Three fixed axles stick out from the hull of a small loader inside each track loop, and their outer ends need tying together so that a blow on one is shared by all. From the front roller's axle, the rear roller's lies 145 mm behind at the same height, and the carrier roller's 35 mm behind and 115 mm up. The clamping faces lie in one plane: the carrier axle's end, and 25 mm rings standing 0.5 mm past the others. All have M10 threads. The belt's inner faces pass 45 mm below and 149 mm above the datum. The drive wheel's axle lies 317 mm behind and 52 mm up, and its flat cover ends 3 mm inboard of that plane. A guide roller of 57 mm radius turns on a fourth axle, which stays untied, 121 mm ahead and 12 mm up; it reaches 4 mm past that plane. For a moment the whole loaded machine, 2.7 kN, may rest on one roller. It is outside, in mud and within reach of hands. Each machine has two, so make it 40 a year.

All three clamping faces lie in one plane, so a flat plate can join the axles without spacers. It is laser-cut from 6 mm S235, with three 11 mm holes for M10 bolts.

A bar 50 mm high links the two rollers, with 11.5 mm of metal under their holes. Above the rear one an arm rises and reaches forward to the carrier's axle. The space between bar and arm is left open. A tail runs on past the drive wheel's axle, 3 mm clear of the wheel's cover.

The plate lies inside the belt's width, so it has to stay within the loop. It keeps 28 mm above the lower run and 8 mm below the upper one. Its front end stops 5 mm short of the guide roller.

Hands and cloths meet this plate, so its corners are rounded and its cut edges get a small chamfer before painting. Paint also holds better on a broken edge.

The part in build123d (millimetres):

```python
"""Outer frame plate. x points to the rear and y up; the front roller's axle lies at (25, 73)."""

import math
from collections import namedtuple
from build123d import *

CLEAR = {3: 3.4, 4: 4.5, 5: 5.5, 6: 6.6, 8: 9, 10: 11}  # clearance holes
WHEEL_R = 97
BELT_T = 14
LUG_H = 14
AXLE_Z = WHEEL_R + BELT_T + LUG_H
OUTER_T = 6
ROLLER_R = 45
CARRIER_R = 34
ROLLERS = [(170, AXLE_Z - WHEEL_R + ROLLER_R), (25, AXLE_Z - WHEEL_R + ROLLER_R)]  # behind the outer plate
CARRIER = (60, AXLE_Z + WHEEL_R - CARRIER_R)
Wrap = namedtuple("Wrap", "centre radius")


def outline(*corners):
    """A face through corners: (u, v) is sharp, (u, v, r) rounded, and Wrap(centre, r) goes round a boss."""
    nodes = [(Vector(*c.centre), c.radius, 0) if isinstance(c, Wrap) else (Vector(c[0], c[1]), 0, c[2] if len(c) > 2 else 0) for c in corners]
    if sum(a[0].cross(b[0]).Z for a, b in zip(nodes, nodes[1:] + nodes[:1])) < 0:
        nodes.reverse()
    ways = [math.atan2((b - a).Y, (b - a).X) - math.asin((rb - ra) / (b - a).length) for (a, ra, _), (b, rb, _) in zip(nodes, nodes[1:] + nodes[:1])]
    right = lambda way: Vector(math.sin(way), -math.cos(way))
    arcs = []
    for (centre, radius, rounding), come, go in zip(nodes, ways[-1:] + ways[:-1], ways):
        turn = (go - come) % math.tau if radius else (go - come + math.pi) % math.tau - math.pi
        if rounding:
            radius = math.copysign(rounding, turn)
            centre = centre - right(come + turn / 2) * (radius / math.cos(turn / 2))
        arcs.append([centre + right(come + turn * f) * radius for f in (0, 0.5, 1)])
    edges = []
    for arc, following in zip(arcs, arcs[1:] + arcs[:1]):
        if (arc[0] - arc[1]).length > 1e-6:
            edges.append(Edge.make_three_point_arc(*arc))
        if (arc[2] - following[0]).length > 1e-6:
            edges.append(Edge.make_line(arc[2], following[0]))
    return Face(Wire(edges))


def holes(points, d):
    """Round holes through the piece that is being built, along z."""
    with Locations(*[(*p, 0) for p in points]):
        Cylinder(d / 2, 1000, mode=Mode.SUBTRACT)


with BuildPart() as plate:
    extrude(outline((-34, 56, 10), (215, 56, 60), (335, 72, 40), (368, 125, 30), (335, 160, 40), (190, 178, 80), (90, 214, 30), (35, 214, 12), (35, 168, 12),
                    (75, 168, 20), (112, 140, 20), (95, 106, 15), (-34, 106, 10)), OUTER_T)
    holes([*ROLLERS, CARRIER], CLEAR[10])

result = plate.part
```
